- Joins the lower arm of a 180 kg robot to its forearm and carries four motors; 600 a year.
- Datum: elbow axis; x forward, y left, z up.
- Elbow reducer, from the right: flange face y −118, body 300 across to y −68, 36 M12 on 345.
- Elbow motor: face y −15, pilot 114.3, four M12 on 200.
- Forearm: axis z 225, face x 300, spigot 140, 16 M10 on 184.
- Three wrist motors: flanges 130 square at x 150, pilots 110, four M8 on 145; centres (y, z) from the forearm axis (99, −60), (91, 71), (−40, 72).
- Their pinions, up to 108 across, mesh in grease with wheels up to 132 on the forearm axis, x 175 to 231.
- End stops: buffers strike at radius 222, y −141, 24° and 68° above forward; 11,000 N m.
- Elsewhere the arm's buffer bar passes outside radius 190, from y −116 outward.

Two gear chambers at right angles, with seats on four sides, have to become one stiff piece. I cast it in ductile iron, in sand, with the elbow reducer's seat up; outer cores form the web and the gear case.

The end stops settle the material. 11,000 N m at 222 mm is 49.5 kN on one lug. The lug is about 46 by 35 where it leaves the web, 29 mm from the buffer's middle, so it bends at about 155 MPa. Ductile iron takes that blow; grey iron is too brittle to trust with it.

The wheels' chamber is 146 across, 7 clear of the largest wheel all round. The motor pilots let the 108 pinions through, so each motor goes in with its pinion on. The web runs from y −44 to −112, 4 short of the passing bar. The bores for the reducer and the forearm begin with a 20° cone, 4 deep, that squeezes in an O-ring. All seats are milled from four sides.

The part in build123d (millimetres):

```python
"""Elbow housing."""

import math
from functools import cache
from types import SimpleNamespace as Sizes
from build123d import *

FOREARM_OFFSET = 225
DRAFT = 1.2
STOCK = 4
LEAD_IN = 0.8
CAST_BEVEL = STOCK + 1.5  # round a face that is machined; what the facing leaves of it breaks the edge
HOLE_BREAK = 0.5
RIM_RUN = 2
RING_LEAD, RING_LEAD_ANGLE = 4, 20  # the cone that squeezes an O-ring into its bore
DOWEL_LENGTH = {6: 16, 8: 20, 12: 50}
PITCH = {3: 0.5, 4: 0.7, 5: 0.8, 6: 1, 8: 1.25, 10: 1.5, 12: 1.75, 16: 2, 20: 2.5, 24: 3}
KEY24 = (24, 8, 7, 4)
KEY35 = (35, 10, 8, 5)
MAIN_MOTOR = Sizes(square=176, flange=18, pilot=114.3, circle=200, screw=12, shaft=35, reach=60, shoulder=7, end_screw=12,
                   key=KEY35, rotor=100, stator=152, brake=204, length=238)
WRIST_MOTOR = Sizes(square=130, flange=12, pilot=110, circle=145, screw=8, shaft=24, reach=40, shoulder=8, end_screw=8,
                    key=KEY24, rotor=68, stator=132, brake=178, length=212)
ARM_REDUCER = Sizes(length=137, body=300, flange=370, flange_z=(55, 87), circle=345, count=36, screw=12,
                    carrier=250, out_circle=200, out_count=18, out_screw=16, bore=60, cord=4, face=(145, 3), dowel=8, seat=190)  # at J3
ELBOW_CLIPS = [(55, 120), (-136, 0)]
J3_NIPPLE = (-40, -116)
J3_CARRIER_Y = -205
WRIST_MOTOR_X = 150
FOREARM_ROOT = 300
ROOT_R = 103
ROOT_SPIGOT = 140
ROOT_CIRCLE = 184
SIDE_HOLE_X, SIDE_HOLE_D, SIDE_HOLE_FACE = 246, 52, 108
ELBOW_STOP_R = 222
ELBOW_LUGS = (24, 68)
SPUR_MODULE, SPUR_WIDTH = 2, 16
WRIST_DRIVES = {"J4": Sizes(teeth=(52, 64), angle=-31, x=215, ratio=105), "J5": Sizes(teeth=(52, 64), angle=38, x=195, ratio=105),
                "J6": Sizes(teeth=(36, 46), angle=119, x=175, ratio=67)}


def polar(radius, angle, centre=(0, 0)):
    return centre[0] + radius * math.cos(math.radians(angle)), centre[1] + radius * math.sin(math.radians(angle))


def ring(diameter, count, start=0.0, centre=(0, 0)):
    """The places of a bolt circle."""
    return [polar(diameter / 2, start + 360 * k / count, centre) for k in range(count)]


def closed(arcs):
    """The face inside a chain of corners (one point) and arcs (three points), joined by lines."""
    edges = []
    for arc, following in zip(arcs, arcs[1:] + arcs[:1]):
        if len(arc) == 3:
            edges.append(Edge.make_three_point_arc(*arc))
        if (following[0] - arc[-1]).length > 1e-6:
            edges.append(Edge.make_line(arc[-1], following[0]))
    face = Face(Wire(edges))
    return face if face.normal_at().Z > 0 else -face


def rounded(*corners):
    """A polygon through corners (x, y) or (x, y, radius)."""
    points, arcs = [Vector(*c[:2]) for c in corners], []
    for k, (corner, p) in enumerate(zip(corners, points)):
        if len(corner) < 3:
            arcs.append([p])
            continue
        back, on = (points[k - 1] - p).normalized(), (points[(k + 1) % len(points)] - p).normalized()
        half = math.acos(back.dot(on)) / 2
        run, rise = corner[2] / math.tan(half), corner[2] / math.sin(half) - corner[2]
        arcs.append([p + back * run, p + (back + on).normalized() * rise, p + on * run])
    return closed(arcs)


def belt(*circles):
    """The outline of a belt laid anticlockwise round circles (x, y, radius); a negative radius is a hollow."""
    normals = [math.degrees(math.atan2(b[1] - a[1], b[0] - a[0]) - math.acos((a[2] - b[2]) / math.dist(a[:2], b[:2])))
               for a, b in zip(circles, circles[1:] + circles[:1])]
    arcs = []
    for k, (x, y, r) in enumerate(circles):
        wrap = (normals[k] - normals[k - 1]) % math.copysign(360, r)
        arcs.append([Vector(*polar(r, normals[k - 1] + wrap * t, (x, y))) for t in (0, 0.5, 1)])
    return closed(arcs)


def oblong(x0, x1, y0, y1, radius=None):
    return rounded(*[(x, y, radius) if radius else (x, y) for x, y in ((x0, y0), (x1, y0), (x1, y1), (x0, y1))])


def along_x(x=0, y=0, z=0, way=1):
    """A plane that looks along x; its own x is y."""
    return Plane((x, y, z), x_dir=(0, 1, 0), z_dir=(way, 0, 0))


def along_y(x=0, y=0, z=0, way=1):
    return Plane((x, y, z), x_dir=(1, 0, 0), z_dir=(0, way, 0))


def along_z(x=0, y=0, z=0, way=1):
    return Plane((x, y, z), x_dir=(1, 0, 0), z_dir=(0, 0, way))


def spun(*corners, on=Plane.XY):
    """A body of revolution from corners (radius, height) or (radius, height, edge radius)."""
    return Solid.revolve(Plane.XZ * rounded(*corners), 360, Axis.Z).moved(on.location)


def rod(d, z0, z1, on=Plane.XY, at=(0, 0)):
    return Solid.make_cylinder(d / 2, abs(z1 - z0)).moved(on.location * Pos(*at, min(z0, z1)))


def prism(face, z0, z1, on=Plane.XY):
    return Solid.extrude(face, (0, 0, z1 - z0)).moved(on.location * Pos(0, 0, z0))


def drafted(face, z0, z1, edge=0, on=Plane.XY, draft=DRAFT):
    """An outline drawn from z0 to z1 with draft, its far edge rounded."""
    body = Solid.extrude_taper(face, (0, 0, abs(z1 - z0)), draft)
    if edge:
        body = body.fillet(edge, body.faces().sort_by(Axis.Z)[-1].edges())
    return (body if z1 > z0 else body.mirror(Plane.XY)).moved(on.location * Pos(0, 0, z0))


ELBOW_PARTING, ZERO_PAD = -81, 202
J3_MOTOR_Y = J3_CARRIER_Y + ARM_REDUCER.seat
GEAR_CASE = [(WRIST_MOTOR_X - STOCK, (-88, 120, 20), (-12, -8, 90), (50, -108, 20), (148, -106, 20), (140, 118, 20)),
             (176, (-85, 117, 23), (-11, -7, 90), (54, -105, 23), (145, -104, 23), (137, 116, 23)),
             (204, (-62, 88, 42), (-9, -6, 90), (76, -81, 48), (124, -80, 46), (114, 92, 47)),
             (230, (-28, 40, 68), (-5, -4, 87), (92, -62, 67), (105, -60, 66), (92, 68, 66)),
             (250, (-7, 9, 80), (-1, -1, 84), (91, -58, 62), (101, -57, 62), (76, 50, 56))]


@cache
def elbow_skin():
    forearm = along_x(0, 0, FOREARM_OFFSET)
    seat, motor = J3_CARRIER_Y + ARM_REDUCER.flange_z[1], J3_MOTOR_Y
    with BuildPart() as skin:
        add(spun((0, seat - STOCK), (189, seat - STOCK), (191, ELBOW_PARTING + 9, 30), (150, motor + STOCK, 14), (0, motor + STOCK), on=along_y()))
        web = rounded((165, -40, 20), (280, 150, 20), (190, 222, 20), (70, 222, 150), (-135, 120, 20))
        add([drafted(web, -ELBOW_PARTING, side, 12, Plane.XZ) for side in (44, 112)])
        for angle, way in zip(ELBOW_LUGS, (1, -1)):
            lug = Rot(0, 0, angle) * oblong(ELBOW_STOP_R - 23, ELBOW_STOP_R + 24, *sorted((-way, 35 * way)), 4)
            add(drafted(lug, -ELBOW_PARTING, 162, 3, Plane.XZ, 1))
        add([drafted(oblong(-ZERO_PAD, -180, -22, 22, 6), -ELBOW_PARTING, side, 4, Plane.XZ) for side in (70, 114)])
        case = Solid.make_loft([(forearm.offset(x) * belt(*circles)).outer_wire() for x, *circles in GEAR_CASE])
        rear, *circles = GEAR_CASE[0]
        bevel = [forearm.offset(rear + run) * belt(*[(y, z, radius - CAST_BEVEL + run) for y, z, radius in circles]) for run in (-1, 120)]
        add(case & Solid.make_loft([face.outer_wire() for face in bevel], ruled=True))
        add(rod(2 * ROOT_R, 190, FOREARM_ROOT + STOCK, forearm))
        add(drafted(oblong(172, FOREARM_ROOT - 6, -46, 46, 16), 60, SIDE_HOLE_FACE, 6, along_y(0, 0, FOREARM_OFFSET, -1), 4))
    return skin.part.solid()


def facing(name, d, floor, cored=0, at=(0, 0), stock=8):
    """A round face that stands free all round; cored is the hole that the casting has in it."""
    return Sizes(kind="facing", name=name, d=d, top=floor + stock, floor=floor, cored=cored, places=[at])


def flat(name, box, floor, stock=6, entry=1):
    """A face that is open toward +x, or with entry -1 toward -x."""
    return Sizes(kind="flat", name=name, box=box, top=floor + stock, floor=floor, entry=entry)


def pocket(name, d, top, floor, cored=0, places=((0, 0),), fit=False, lead=True):
    """A round pocket; one that fits has a lead-in."""
    return Sizes(kind="pocket", name=name, d=d, top=top, floor=floor, cored=cored, places=places, fit=fit, lead=fit and lead)


def sealed_bore(name, d, top, floor, stock=STOCK):
    """A cored bore that takes a spigot with an O-ring."""
    return Sizes(**{**vars(pocket(name, d, top, floor, d - 2 * stock, fit=True)), "lead": "ring"})


def lead_of(cut):
    """How wide and how deep the lead-in of a bore is."""
    if cut.lead == "ring":
        return RING_LEAD * math.tan(math.radians(RING_LEAD_ANGLE)), RING_LEAD
    return (LEAD_IN, LEAD_IN) if cut.lead is True else (cut.lead, cut.lead)


def broken_rim(name, d, face, places=((0, 0),), way=1):
    """A round face ends at this diameter in a 45 degree chamfer; with way -1 it is the far side of a flange."""
    return Sizes(kind="rim", name=name, d=d, top=face, floor=face - way * RIM_RUN, places=places)


def outline_of(faces, plane, z):
    """The largest face that looks at the spindle from this height."""
    return max((f for f in faces if f.geom_type == GeomType.PLANE and f.normal_at().dot(plane.z_dir) > 0.999
                and abs(plane.to_local_coords(f.center()).Z - z) < 0.01), key=lambda f: f.area)


def holes(name, places, d, top, depth, ream=False, lead=True, point=140):
    return Sizes(kind="holes", name=name, places=places, d=d, top=top, floor=top - depth, ream=ream, lead=ream and lead, thread=0, point=point)


def tapped(name, places, size, top, depth):
    return Sizes(kind="holes", name=name, places=places, d=round(size - PITCH[size] + 0.01, 1), top=top,
                 floor=top - depth - math.ceil(2 * PITCH[size]), ream=False, lead=False, thread=size, depth=depth, point=140)


def countersunk(cut, proud=0):
    """A hole whose mouth lies open to the hand; its top stands so far over the finished face."""
    return Sizes(**{**vars(cut), "lead": HOLE_BREAK + proud})


def dowel_hole(name, circle, d, face, centre=(0, 0)):
    """The dowel that clocks a bolt circle stands on it, between two screws."""
    return holes(f"{name} dowel", ring(circle, 1, 0, centre), d, face, DOWEL_LENGTH[d] / 2 + 1, ream=True)


def zero_hole(name, at, face):
    """In the parked pose the two holes of an axis lie in line, and take a two-pin gauge"""
    return countersunk(holes(f"{name} zero hole", [at], 6, face + 1, 8, ream=True, point=118), 1)


def removed(cut):
    """The solids that a feature takes away."""
    if cut.kind == "flat":
        return [prism(oblong(*cut.box, 10), cut.floor, cut.top)]
    r = cut.d / 2
    if cut.kind == "rim":
        over = (3 * cut.top - cut.floor) / 2
        return [Pos(*place) * spun((r - RIM_RUN / 2, over), (r + RIM_RUN, cut.floor), (r + RIM_RUN, over)) for place in cut.places]
    if cut.kind == "mouth":
        return [Pos(*place) * spun((0, cut.floor - 1), (r - 1, cut.floor - 1), (r + LEAD_IN + 1, cut.top + 1), (0, cut.top + 1)) for place in cut.places]
    if cut.kind == "slope":
        count, foot = len(cut.drops), [cut.top + drop - HOLE_BREAK for drop in cut.drops]
        loops = [(r - 1, [cut.floor - 2] * count), (r - 1, [z - 1 for z in foot]), (r + 2, [z + 2 for z in foot]), (r + 2, [cut.top + 2] * count)]
        splines = [Edge.make_spline([(*at, z) for at, z in zip(ring(2 * radius, count), heights)], periodic=True, parameters=list(range(count + 1)))
                   for radius, heights in loops]
        return [Solid.make_loft([Wire([spline]) for spline in splines], ruled=True)]
    if cut.kind == "back_face":
        return [spun((r, cut.floor), (cut.outside / 2, cut.floor), (cut.outside / 2, cut.top), (r, cut.top))]
    if cut.kind == "spigot":
        return [spun((r, cut.floor), (cut.outside / 2, cut.floor), (cut.outside / 2, cut.top), (r - cut.chamfer, cut.top), (r, cut.top - cut.chamfer))]
    wall, point = [(r, cut.floor), (r, cut.top)], 0
    if cut.kind != "facing" and cut.lead:
        wide, deep = lead_of(cut)
        wall = [(r, cut.floor), (r, cut.top - deep), (r + wide, cut.top)]
    if cut.kind == "holes":
        point = math.tan(math.radians(90 - cut.point / 2))
        if cut.ream:  # the drill goes a little deeper than the reamer
            wall = [(r - 0.15, cut.floor - 0.6), (r - 0.15, cut.floor), *wall]
        if cut.thread:
            wall = [(r, cut.floor), (r, cut.top - cut.depth), (cut.thread / 2, cut.top - cut.depth), *[(x - r + cut.thread / 2, z) for x, z in wall[1:]]]
    tool = spun((0, wall[0][1] - point * wall[0][0]), *wall, (0, cut.top))
    return [Pos(*place) * tool for place in cut.places]


def machine(setups):
    """Cuts the features of these set-ups from the part that is being built."""
    for plane, cuts in setups.values():
        for cut in cuts:
            if cut.kind == "outline":
                chamfer([e for wire in outline_of(faces(), plane, cut.top).wires() if len(wire.edges()) > 1 for e in wire.edges()], cut.top - cut.floor)
            else:
                add([plane.location * solid for solid in removed(cut)], mode=Mode.SUBTRACT, clean=False)


def case_holes(reducer):
    return ring(reducer.circle, reducer.count, 180 / reducer.count)


def motor_holes(motor, centre=(0, 0)):
    return ring(motor.circle, 4, 45, centre)


def motor_seat(name, motor, face, wall, at=(0, 0)):
    return [pocket(f"{name} motor pilot", motor.pilot, face, face - wall, motor.pilot - 2 * STOCK, [at], fit=True),
            tapped(f"{name} motor screws", motor_holes(motor, at), motor.screw, face, 1.5 * motor.screw + 3)]


def case_seat(name, reducer, face, outside, stock=STOCK):
    depth = reducer.length - reducer.flange_z[1] + 2
    return [facing(f"{name} reducer face", outside, face, reducer.body - 2 * stock),
            sealed_bore(f"{name} reducer bore", reducer.body, face, face - depth, stock),
            tapped(f"{name} case screws", case_holes(reducer), reducer.screw, face, reducer.screw + 12),
            dowel_hole(f"{name} case", reducer.circle, reducer.dowel, face)]


def reducer_room(reducer, on, stock=STOCK, haunch=0):
    """The grease chamber of an arm reducer, open to both sides; z is the reducer's. Its floor is thicker where the motor's screws go in."""
    bore, pilot, seat = reducer.body / 2 - stock, MAIN_MOTOR.pilot / 2 - STOCK, reducer.seat
    corner = [(bore, seat - 18 - haunch, 8), (bore - haunch, seat - 18, 8)] if haunch else [(bore, seat - 18, 20)]
    return spun((0, 70), (bore, 70), *corner, (120, seat - 18, 4), (113, seat - 30, 4), (pilot, seat - 30, 4),
                (pilot, seat + 12), (0, seat + 12), on=on)


MOTOR_CENTRES = {name: polar(SPUR_MODULE * sum(drive.teeth) / 2, drive.angle) for name, drive in WRIST_DRIVES.items()}
MOTOR_BORES = {"J4": 28, "J5": 28, "J6": 23}  # where a large pinion goes in, the bore runs out into the wide part of the chamber
CASE_NIPPLE_X, WEB_HOLES = 266, [(130, 190), (212, 76)]
ELBOW_HOLES = {"right side": (along_y(way=-1), [countersunk(holes("web holes", WEB_HOLES, 8.4, 112, 70))]),
               "top": (along_z(), [tapped("gear case grease inlet", [(CASE_NIPPLE_X, 0)], 10, FOREARM_OFFSET + ROOT_R, 34)]),
               "rear": (along_x(way=-1), [zero_hole("J3", (-95, 0), ZERO_PAD)]),
               "underside": (along_z(way=-1), [tapped("gear case grease outlet", [(CASE_NIPPLE_X, 0)], 8, ROOT_R - FOREARM_OFFSET, 34)])}
ELBOW_CUTS = {
    "right side": (along_y(way=-1), [
        *case_seat("J3", ARM_REDUCER, -J3_CARRIER_Y - ARM_REDUCER.flange_z[1], 388),
        broken_rim("J3 reducer face", ARM_REDUCER.flange + 7, -J3_CARRIER_Y - ARM_REDUCER.flange_z[1]),
        pocket("inspection hole", SIDE_HOLE_D, SIDE_HOLE_FACE, SIDE_HOLE_FACE - 16, places=[(SIDE_HOLE_X, FOREARM_OFFSET)], fit=True),
        pocket("inspection way", 44, SIDE_HOLE_FACE - 16, 56, places=[(SIDE_HOLE_X, FOREARM_OFFSET)])]),
    "left side": (along_y(), [
        facing("J3 motor face", 320, J3_MOTOR_Y, MAIN_MOTOR.pilot - 2 * STOCK),
        *motor_seat("J3", MAIN_MOTOR, J3_MOTOR_Y, 10),
        tapped("J3 grease inlet", [J3_NIPPLE], 10, J3_MOTOR_Y, 34),
        tapped("clip screws", ELBOW_CLIPS, 6, J3_MOTOR_Y, 12)]),
    "front": (along_x(0, 0, FOREARM_OFFSET), [
        facing("forearm face", 2 * ROOT_R + 8, FOREARM_ROOT, ROOT_SPIGOT - 2 * STOCK),
        sealed_bore("forearm pilot", ROOT_SPIGOT, FOREARM_ROOT, FOREARM_ROOT - 30),
        tapped("forearm screws", ring(ROOT_CIRCLE, 16, 11.25), 10, FOREARM_ROOT, 23),
        dowel_hole("forearm", ROOT_CIRCLE, 6, FOREARM_ROOT),
        broken_rim("forearm face", 2 * ROOT_R - 2, FOREARM_ROOT)]),
    "rear": (along_x(0, 0, FOREARM_OFFSET, -1), [
        flat("upper motor face", (-120, 180, -152, -5), -WRIST_MOTOR_X),
        flat("lower motor face", (18, 180, -30, 140), -WRIST_MOTOR_X),
        *[cut for name, (y, z) in MOTOR_CENTRES.items() for cut in motor_seat(name, WRIST_MOTOR, -WRIST_MOTOR_X, MOTOR_BORES[name], (y, -z))]])}


@cache
def gear_room():
    """The chamber of the three wrist gear pairs"""
    rear, mouth, pilot = WRIST_MOTOR_X + 22, ROOT_SPIGOT / 2 - STOCK, WRIST_MOTOR.pilot / 2 - STOCK
    with BuildPart() as room:
        add(spun((0, rear), (73, rear, 5), (73, FOREARM_ROOT - 28), (mouth, FOREARM_ROOT - 22), (mouth, FOREARM_ROOT + 50), (0, FOREARM_ROOT + 50),
                 on=along_x(0, 0, FOREARM_OFFSET)))
        for name, (y, z) in MOTOR_CENTRES.items():
            end = WRIST_DRIVES[name].x + SPUR_WIDTH + 4
            side = [(pilot, rear + 2), (42, end, 4), (16, end + 12, 4), (0, end + 12)]
            side = side if name == "J6" else [(pilot, rear - 1), (58, rear + 3), (58, end, 4), (0, end)]
            add(spun((0, WRIST_MOTOR_X - 40), (pilot, WRIST_MOTOR_X - 40), *side, on=along_x(0, y, FOREARM_OFFSET + z)))
    return room.part.solid()


@cache
def elbow_casting():
    with BuildPart() as casting:
        add(elbow_skin())
        add([reducer_room(ARM_REDUCER, along_y(0, J3_CARRIER_Y)), gear_room()], mode=Mode.SUBTRACT)
    return casting.part.solid()


with BuildPart() as housing:
    add(elbow_casting())
    machine(ELBOW_HOLES)
    machine(ELBOW_CUTS)

result = housing.part
```
